- A lift cylinder's rod eye sits on a pin between two arm plates, and must stay midway between them. One of these parts goes on each side of the eye.
- The pin is 50 mm in diameter and doesn't turn.
- Measured from the middle of the pin, the eye's face is at 25 mm. The flange of the bush in the arm plate is at 117 mm; that flange is 65 mm across.
- The eye is 84 mm across and turns on the pin in a bush of 55 mm outside diameter, flush with its faces.
- The cylinder pulls up to 69 kN, straight. Only small side forces reach this part.
- It works indoors, in the open, and is fitted as the pin is driven through.
- 12 a year are needed.

Without something on the pin, the eye could wander 92 mm and load one arm plate far more than the other. A loose tube is enough to stop it, since the cylinder's pull goes through the pin. Mild steel is good enough. Tube of 61 x 51 mm isn't a stock size, and a saw cut is too rough for a length with only 0.4 mm of play. So the sleeve is turned from 63.5 x 8 mm tube, faced to length within 0.1 mm, deburred and zinc-coated.

The outside diameter is 61 mm. It has to be more than 55 mm, so that the tube bears on the eye's steel and not only on the end of its bush, and less than the 65 mm flange at the other end. The bore is 51 mm, which slides over the pin without care for fit and leaves a 5 mm wall.

The space from eye to flange is 92 mm. I cut the tube to 91.6 mm: 0.4 mm lets the eye turn freely and still keeps it central.

The part in build123d (millimetres):

```python
"""Link sleeve: z runs along the pin, and z = 0 is the sleeve's end at the eye, not the middle of the pin."""

from types import SimpleNamespace
from build123d import *

T32 = 31.75
CHEEK_Y = 85
CHEEK_OUT = CHEEK_Y + T32
PIVOT_BUSH = (55, 65, 30, 2.5)
LINK_Y = CHEEK_OUT + PIVOT_BUSH[3] + 0.25
LIFT_PIN_D = 50
LIFT = SimpleNamespace(bore=80, rod=45, tube=95, pin=LIFT_PIN_D, seat=55, boss=42, eye=50, back=44, base=22, gland=48, piston=45, stroke=575, closed=785, valve=130, valve_h=22, transducers=(15, 55))


def revolved(profile, mode=Mode.ADD, at=(Location(),)):
    """Revolves (radius, z) points about z at each place."""
    solid = Solid.revolve(Face(Wire.make_polygon([(r, 0, z) for r, z in profile])), 360, Axis.Z)
    add([place * solid for place in at], mode=mode)


def make_spacer(outside, bore, length):
    with BuildPart() as spacer:
        revolved([(bore / 2, 0), (outside / 2, 0), (outside / 2, length), (bore / 2, length)])
    return spacer.part


BIG_SLEEVE = (61, 51)
SLEEVE_PLAY = 0.4

result = make_spacer(*BIG_SLEEVE, LINK_Y - PIVOT_BUSH[3] - LIFT.eye / 2 - SLEEVE_PLAY)
```
